A dummy gun decorates the front of a toy turret. It is built from two halves that meet on its upright middle plane; this is the right one. It fires nothing, but must not come loose when a child grabs it.

Datum: the gun's axis where it meets the turret's front wall; distances run forwards.

- The wall is 1.6 mm thick and leans forwards 1 degree towards its top. Its face is 30 mm wide and reaches down to 16 mm below the axis. An upright notch in it starts 6 mm below the axis, 13.5 mm wide, and opens 3 degrees on each side towards the top.
- After the gun is in, a deck closes the notch 9.4 mm above the axis. Its edge, 1.6 mm thick, is flush with the wall's face.
- The left half has a round pocket, 5.2 mm across and 6 mm deep, 17 mm forward and 5.4 mm above the axis. A 2.2 × 6.5 mm tapping screw enters through it, its head seated 7.6 mm from the joint.

One a robot, 100,000 a year.

Nothing loads this part but hands, so it is a moulded ABS half shell, hollow and open at the joint, with half a muzzle ring and a side fin for looks. At 3.9 mm the plate at the rear would show sink marks beside the 1.6 mm shell, and so would the muzzle's middle, 4 mm thick if solid. So the plate is 2 mm thick, with the fin run on to reach it, and the muzzle is hollowed from inside, 15 mm across, to follow its front at about 2 mm.

It needs no screws into the turret. At the rear a tab fills its half of the notch, and a wider flange lies behind the wall. The groove between flange and gun is 2.4 mm, enough for the leaning wall. The gun drops in from above, and the deck then traps it. A broad plate in front of the wall steadies it against a sideways pull.

The tab is 6.65 mm wide in each half, 0.1 mm less than the notch's foot. At the foot's own 6.75 mm it would have less than 0.02 mm to spare: moulded 0.05 mm wider, it would wedge about 0.6 mm high and hold the deck up. The left half's designer is asked for the same 6.65 mm tab, and for the same 2 mm plate, longer fin and hollowed muzzle, so that the halves match at the joint.

One screw closes the halves. Its boss is 4.8 mm across at the joint and reaches 5.9 mm into the left half's pocket, so it also lines the halves up, to about 0.2 mm. The screw bites about 4.8 mm into it.

The model, in CadQuery:

```python
"""Nose gun right.

The origin is on the gun's axis at the muzzle, 31 mm ahead of the turret's wall; y runs back and z up.
The half is drawn on the +x side and mirrored to -x at the end.
"""

import math
import cadquery as cq

WALL = 1.6
DRAFT = 1.0
FILLET = WALL / 2
PILOT = 1.7
BOSS = 4.8
NOSE_FACE = -50
NOSE_END = -81


def lean(height, draft=DRAFT):
    return abs(height) * math.tan(math.radians(draft))


def pad(y0, z0, y1, z1, height, draft=DRAFT):
    """A rectangle extruded from x = 0, where it is widest, to height with draft."""
    return (
        cq.Workplane("YZ", origin=(0, (y0 + y1) / 2, (z0 + z1) / 2))
        .rect(y1 - y0, z1 - z0)
        .extrude(height, taper=draft)
    )


def turned(profile):
    """A profile of corners (radius, y) revolved about the gun's axis."""
    return cq.Workplane("XY").polyline(profile).close().revolve(360, (0, 0, 0), (0, 1, 0))


def peg(at, d, x0, x1, draft=DRAFT):
    """A round boss or core pin along x, d across at x0, with draft towards x1."""
    tip = d / 2 - lean(x1 - x0, draft)
    return (
        cq.Workplane("XY", origin=(0, *at))
        .polyline([(x0, 0), (x0, d / 2), (x1, tip), (x1, 0)])
        .close()
        .revolve(360, (0, 0, 0), (1, 0, 0))
    )


def pilot(at, d, x0, x1):
    """The cored hole that a tapping screw enters at x1."""
    return peg(at, d + 0.1, x1, x0, 0.55)


def facets(section, y0, y1, wall=0):
    """The faceted body with section (x, z) and its mirror image, its ends sloping back from x = 0; with wall, the room inside it."""
    points = section + [(-x, z) for x, z in section[-2:0:-1]]
    body = cq.Workplane("XZ").polyline(points).close()
    if wall:
        body = body.offset2D(-wall)
    body = body.extrude(40, both=True)

    inset = wall * math.hypot(1, 0.02)
    front, back, reach = y0 + inset, y1 - inset, 20
    slope = 0.02 * reach
    ends = (
        cq.Workplane("XY")
        .polyline([
            (0, front), (reach, front + slope), (reach, back - slope),
            (0, back), (-reach, back - slope), (-reach, front + slope),
        ])
        .close()
        .extrude(20, both=True)
    )
    return body.intersect(ends).solids()


def grown(room):
    """A room made larger by FILLET all round, which rounds the inside corners that it leaves."""
    return room.shell(FILLET).union(room)


NOSE_NOTCH = 13.5
NOSE_TAB = NOSE_NOTCH / 2 - 0.1  # the tab's width in each half, with room so that it can't wedge in the notch
NOSE_LENGTH, NOSE_SCREW = NOSE_FACE - NOSE_END, (14, 5.4)


def nose_barrel(wall):
    section = [(0, 11.6), (5.5, 11.3), (10.6, 7), (10.6, -6), (6, -11.3), (0, -11.6)]
    return facets(section, 0.6, NOSE_LENGTH - 0.6, wall)


def nose_half():
    """The dummy gun on the turret's front, on the +x side of its own axis."""
    rear = NOSE_LENGTH
    rim = [(0, 12.2), (7, 11.9), (12.4, 7.6), (12.4, -6.4), (8, -11.9), (0, -12.2)]
    half = (
        nose_barrel(0)
        .union(facets(rim, 0, 3.2))
        .union(pad(rear - 2.1, -15.6, rear - 0.1, 10.8, 14.6))
        .union(pad(2, -9.4, rear - 1, -7.4, 13))
        .union(turned([(0, 1), (7.6, 1), (7.4, -0.5), (5.7, -0.7), (5.5, -1.1), (2.6, -1.8), (0, -1.8)]))
    )
    # The tab in the wall's notch, and the flange behind the wall
    half = (
        half
        .union(pad(rear - 1, -5.8, rear + 3, 9.2, NOSE_TAB))
        .union(pad(rear + 2.3, -8, rear + 3.9, 9.3, NOSE_NOTCH / 2 + 2.25, draft=0.55))
    )
    tab_room = (
        cq.Workplane("YZ", origin=(0, rear - 0.95, 1.6))
        .placeSketch(cq.Sketch().rect(6.1, 11.6).vertices().fillet(FILLET + 0.2))
        .extrude(NOSE_TAB - WALL, taper=DRAFT)
        .faces(">X")
        .edges()
        .fillet(FILLET)
    )
    half = half.cut(grown(nose_barrel(WALL + FILLET))).cut(tab_room)
    # A hollow behind the muzzle's middle leaves it about 2 mm thick
    half = half.cut(turned([(0, 3), (7.8, 3), (7.8, 2.4), (2.4, 0.2), (0, 0.2)]))
    return half.intersect(
        cq.Workplane("XY", origin=(0, -10, -20)).box(20, rear + 20, 40, centered=False)
    )


half = (
    nose_half()
    .union(peg(NOSE_SCREW, BOSS + 0.3, 9.6, -5.9).intersect(nose_barrel(0.8)))
    .cut(pilot(NOSE_SCREW, PILOT, 8.6, -6))
)

result = half.mirror("YZ")
```
